- Grips the inner edge of a flexible fin and joins it to a swivel pin. 30 a year; no moulds.
- Datum: the rocking shaft's axis, with the swivel pin pointing straight out from it.
- Pin: 5 mm, with a knurled seat 5.06 mm across that is pressed into this part. The swivel bush's flange ends at 38 mm from the datum and must not rub hard.
- Fin: 3 mm rubbery sheet, parallel to the pin and below it. Two M4 bolts pass through it 52.3 mm from the datum, 12 mm either side of the pin. A loose metal plate backs the sheet.
- M4 locking nuts, 7 mm across flats and 5 mm high, must stay put while the fin is offered up.
- If someone forces the fin, 22 N acts 85 mm outboard of the bolts.
- Wet, and in sun between runs.

A saddle on the pin with two ears does the whole job. The saddle starts at 38.3 mm, which leaves 0.3 mm to the bush's flange. It is 10 mm wide and 22 mm long, so the pressed pin has a long grip against tilting. Its flat underside lies 4.5 mm below the pin's axis and seats the sheet.

The ears are 11 mm wide and 4.5 mm thick. Hexagonal pockets 2.5 mm deep and 0.08 mm tight hold the nuts, and 2 mm of plastic remains under them.

A forced fin brings 22 N × 85 mm = 1.9 N m, which twists each ear with about 17 MPa. That is a thin margin for printed ASA and needs a pull test.

The clamp is printed solid and on end, so that the ears bend along the layers, not across them. The pin's bore is then reamed.

CAD program (OpenSCAD, mm):

```openscad
// Clamp.

$fn = 96;

LEAD_IN = 0.4;
M4_CLEAR = 4.5;
NUT_AF = 7;
SWIVEL_D = 5;
CLAMP_FROM = 38.3;
CLAMP_L = 22;
CLAMP_W = 10;
CLAMP_DROP = 4.5;
EAR_D = 11;
EAR_T = 4.5;
NUT_SUNK = 2.5;
NUT_TIGHT = 0.08;
BOLT_AT = 52.3;
BOLTS = [-12, 12];
eps = 0.01;

module hexagon(across_flats) {
    circle(r = across_flats / 2 / cos(30), $fn = 6);
}

module ears(radius, bolts) {
    difference() {
        hull()
            for (y = bolts)
                translate([radius, y]) circle(d = EAR_D);
        for (y = bolts)
            translate([radius, y]) circle(d = M4_CLEAR);
    }
}

module profile() {
    intersection() {
        circle(d = CLAMP_W);
        translate([-CLAMP_W, -CLAMP_DROP]) square([2 * CLAMP_W, 2 * CLAMP_W]);
    }
    translate([-CLAMP_W / 2, -CLAMP_DROP]) square([CLAMP_W, CLAMP_DROP]);
}

module jaw(radius, bolts) {
    difference() {
        union() {
            translate([CLAMP_FROM, 0, 0])
                rotate([90, 0, 90])
                    linear_extrude(CLAMP_L) profile();
            translate([0, 0, -CLAMP_DROP])
                linear_extrude(EAR_T) ears(radius, bolts);
        }

        // tight pockets keep the nuts until their screws draw them home
        for (y = bolts)
            translate([radius, y, EAR_T - CLAMP_DROP - NUT_SUNK])
                rotate([0, 0, 90])
                    linear_extrude(CLAMP_W) hexagon(NUT_AF - NUT_TIGHT);

        // swivel hole, countersunk at the outer end
        translate([CLAMP_FROM - eps, 0, 0])
            rotate([0, 90, 0])
                cylinder(d = SWIVEL_D, h = CLAMP_L + 2 * eps);
        translate([CLAMP_FROM + CLAMP_L - LEAD_IN, 0, 0])
            rotate([0, 90, 0])
                cylinder(r1 = SWIVEL_D / 2, r2 = SWIVEL_D / 2 + LEAD_IN + eps, h = LEAD_IN + eps);
    }
}

jaw(BOLT_AT, BOLTS);
```
